What's wanted is the pin for a small door hinge on a cooking drum, 60,000 a year.

The hinge has four knuckles in a row, 26 mm long overall, with bores of 1.7 mm and an outside diameter of 2.9 mm. The pin must turn freely in all of them. It may never work its way out, because it would land in food. Once fitted, it is never removed.

The load is 10 N across the pin, with a few swings at each use. It gets hot fat at 220 °C and hand washing, and children's fingers may touch its ends.

Nobody will ever take this pin out, so it is a small rivet: 304 wire with one cold-headed end and a soft tail that is staked in place.

The shank is 1.5 mm in diameter, which leaves 0.2 mm of play in the bores. Strength isn't the issue: 10 N over 1.77 mm² is 6 MPa in shear.

The length between heads is 26.4 mm, 0.4 mm more than the row of knuckles, so that the hinge stays free. The plain shank has no shoulder to keep this gap: the tail must be staked over a forked shim 0.4 mm thick, laid against the last knuckle and pulled out afterwards. Without it, the new head would clamp the hinge tight. Both heads are 2.4 mm across and 0.5 mm thick. That is well over the 1.7 mm bore, so the pin can't escape, and within the 2.9 mm knuckle, so nothing sticks out sideways. Each head takes only 1.3 mm of wire, an easy single blow. Its outer edge is rounded to 0.2 mm for fingers.

The part in OpenSCAD (millimetres):

```openscad
// Hinge pin.

$fn = 96;

PIN_D = 1.5;
HEAD_D = 2.4;
HEAD_H = 0.5;
HEAD_EDGE = 0.2;
HINGE_L = 26;
KNUCKLE_GAP = 0.4;
grip = HINGE_L + KNUCKLE_GAP;
shank = PIN_D;
head = HEAD_D;

// Head standing on z = 0, with its outer edge rounded
module rivet_head() {
    rotate_extrude()
        hull() {
            square([head / 2, HEAD_H - HEAD_EDGE]);
            square([head / 2 - HEAD_EDGE, HEAD_H]);
            translate([head / 2 - HEAD_EDGE, HEAD_H - HEAD_EDGE])
                circle(r = HEAD_EDGE);
        }
}

module rivet() {
    // The shank runs halfway into each head
    rotate([0, 90, 0])
        cylinder(d = shank, h = grip + HEAD_H, center = true);

    for (side = [1, -1])
        rotate([0, side * 90, 0])
            translate([0, 0, grip / 2])
                rivet_head();
}

rivet();
```
